Each end of a fuel cell stack needs a plate that gathers its current, 36.6 A, and leads it to a cable lug. Two stacks make four plates an aircraft, 160 a year.

Datum: middle of the cells' lower edge, x across, z up. The cells' face is 118 mm wide and 74 mm high. Gas ports at (±52, 37) are sealed by O-rings 10 mm outside with 2.5 mm cord, which pass through this plate and a 1 mm insulator behind it; the cord must be squeezed by a fifth. Locating pins of 4 mm stand at (±52, 66). The lug is fixed by an M4 screw at (51, 85). The metal end plate behind rises above the cells only within x = ±35, and behind the lug the insulator ends at z = 77. The stack is pressed with 6 kN. The contact face meets damp cells. One pattern should serve both ends.

The seals settle the thickness. A 2.5 mm cord squeezed by a fifth leaves 2 mm between cells and end plate; the insulator takes 1 mm, so the collector is 1 mm sheet.

It covers the whole 118 by 74 mm face, so current leaves every part of the cells directly and the 6 kN spreads evenly. A tab 12 mm wide rises at x = 45 to 57, 10 mm clear of the end plate's ear, and brings the lug's screw above the insulator. At the screw hole 7.5 mm² is left, which makes 36.6/7.5 = 4.9 A/mm².

Holes of 10.2 mm clear the O-rings, and 4.2 mm holes take the pins. Ports and pins are symmetrical, so the same blank fits both ends.

The outline is laser cut from 5052-H32. Bare aluminium would grow an insulating oxide against damp cells, so the plate gets nickel and then gold.

The part in OpenSCAD (millimetres):

```openscad
// Collector, drawn lying flat: y is the brief's z, and z runs through the sheet from the insulator to the cells. Its tab stands clear above the end plate's shoulder.

$fn = 96;

M4_CLEAR = 4.5;
PRINT_PLAY = 0.2;
PACK_W = 118;
PACK_H = 74;
SHEET_T = 1;
PORT_X = 52;
PORT_Z = 37;
SEAL_SEAT = 10.2;
DOWELS = [[-PORT_X, 66], [PORT_X, 66]];
DOWEL_D = 4;
TAB_X = 51;
TAB_Z = 85;
TAB_HALF = 6;
TAB_TOP_R = 3;
TAB_ROOT_R = 1;
eps = 0.01;

PORTS = [[-PORT_X, PORT_Z], [PORT_X, PORT_Z]];

half = PACK_W / 2;
left = TAB_X - TAB_HALF;
top = TAB_Z + TAB_HALF;

// Upright rounds.
module post(d, z0, z1, spots = [[0, 0]]) {
    for (p = spots)
        translate([p[0], p[1], z0])
            cylinder(d = d, h = z1 - z0);
}

// The tab, with its lower end buried in the sheet.
module tab() {
    foot = PACK_H - 2 * TAB_TOP_R;
    offset(r = TAB_TOP_R)
        offset(delta = -TAB_TOP_R)
            translate([left, foot])
                square([2 * TAB_HALF, top - foot]);
}

// Sheet and tab, with the inner corners at the tab's root rounded.
module outline() {
    offset(r = -TAB_ROOT_R)
        offset(delta = TAB_ROOT_R)
            union() {
                translate([-half, 0])
                    square([PACK_W, PACK_H]);
                tab();
            }
}

difference() {
    linear_extrude(height = SHEET_T)
        outline();
    post(SEAL_SEAT, -eps, SHEET_T + eps, PORTS);
    post(DOWEL_D + PRINT_PLAY, -eps, SHEET_T + eps, DOWELS);
    post(M4_CLEAR, -eps, SHEET_T + eps, [[TAB_X, TAB_Z]]);
}
```
